A servo on a walking robot's left shin tilts the foot through a vertical push rod. This part stands on the heel and gives the rod its point of attack. The datum is the ankle's centre; left and right are the robot's.

- Rod's ball centre: 48 mm behind the datum, level with it and on the centre line. The ball is held by an M3 screw with a spacer, which bears on this part 10.2 mm to the right of the centre line.
- Top of the foot: 39 mm below the datum.
- M3 threads in the foot: 21 mm to the right, 46 and 56 mm behind.
- The ankle's rear post, 25.4 mm wide on the centre line, reaches 38.1 mm behind the datum.
- Rod force, up or down: about 55 N in a step; with the servo stalled, 200 N at mid-travel and up to 340 N at the end.
- One a year, used indoors.

An upright plate on a flat foot does the job, so the lever is one piece of 2.5 mm S355MC steel sheet, cut by laser, folded once and then zinc-plated against rust. This steel folds well at an inside radius of one thickness.

The flange is 20 mm wide and 23 mm long, and takes both screws. The web rises 52 mm from the foot, to 13 mm above the ball. Its front edge is 41 mm behind the ankle, which clears the post by 2.9 mm. A tail runs back to 96 mm.

The rod pulls beside the flange, so the flange bends at the edge of the screw heads, 18.2 mm from the rod. With the servo stalled at mid-travel that gives 200 × 18.2 / (23 × 2.5² / 6) = 152 MPa, and at the end of travel 340 × 18.2 / (23 × 2.5² / 6) = 258 MPa. A step asks about 42 MPa.

The end of travel settles the material. In 5052 aluminium the lever would weigh only 17 g, but that sheet yields at about 190 MPa: it would carry the stall at mid-travel, while the one at the end, 36% over the yield, would bend the flange. S355MC yields at 355 MPa or more, so the flange carries both, and the lever weighs 48 g.

CAD program (OpenSCAD, mm):

```openscad
// Left heel lever, folded from S355MC steel sheet: in 5052 aluminium a stalled servo would bend its flange.

$fn = 96;

TUBE = 25.4;
HALF = TUBE / 2;
SHEET = 2.5;  // levers
CLOSE_M3 = 3.2;
POST_ROOT = 39;  // from the centre of a hip or ankle to the pelvis or foot
HEEL = 64;
BALL_STANDOFF = HALF - SHEET;
LEVER_CORNER_R = 2;
HEEL_BALL_Y = 48;
HEEL_LEVER_FRONT = 41;
HEEL_LEVER_TOP = 13;
HEEL_LEVER_TIP = 14;
HEEL_FLANGE = 20;
HEEL_SCREW_X = -21;
HEEL_SCREWS_Y = [46, 56];
HEEL_WEB_FOOT = 8;
LEFT_HEEL_TAIL = 96;
EPS = 0.01;

// An L whose outer corner is the origin: the web runs along x, the flange along y. The inner radius is one thickness.
module bent_section(web, flange) {
    bend = 2 * SHEET;
    translate([bend, 0]) square([web - bend, SHEET]);
    translate([0, bend]) square([SHEET, flange - bend]);
    intersection() {
        square(bend);
        translate([bend, bend]) difference() {
            circle(bend);
            circle(SHEET);
        }
    }
}

// The heel lever's web (y, z), above the bend; its foot keeps sharp corners.
module heel_web(tail) {
    foot = HEEL_WEB_FOOT - POST_ROOT;
    hull() {
        offset(r = LEVER_CORNER_R) offset(delta = -LEVER_CORNER_R)
            polygon([
                [HEEL, foot],
                [tail, HEEL_LEVER_TOP - HEEL_LEVER_TIP],
                [tail, HEEL_LEVER_TOP],
                [HEEL_LEVER_FRONT, HEEL_LEVER_TOP],
                [HEEL_LEVER_FRONT, foot]
            ]);
        translate([HEEL_LEVER_FRONT, foot]) square([HEEL - HEEL_LEVER_FRONT, 1]);
    }
}

difference() {
    union() {
        // bend and flange, run slightly into the web
        translate([-BALL_STANDOFF, HEEL, -POST_ROOT])
            rotate([90, 0, 0])
                linear_extrude(HEEL - HEEL_LEVER_FRONT)
                    rotate(90) bent_section(HEEL_WEB_FOOT + EPS, HEEL_FLANGE);

        translate([-BALL_STANDOFF - SHEET, 0, 0])
            rotate([90, 0, 90])
                linear_extrude(SHEET) heel_web(LEFT_HEEL_TAIL);
    }

    // flange screws
    for (y = HEEL_SCREWS_Y)
        translate([HEEL_SCREW_X, y, -POST_ROOT - EPS])
            cylinder(d = CLOSE_M3, h = SHEET + 2);

    // ball screw
    translate([-BALL_STANDOFF - SHEET - EPS, HEEL_BALL_Y, 0])
        rotate([0, 90, 0])
            cylinder(d = CLOSE_M3, h = SHEET + 2 * EPS);
}
```
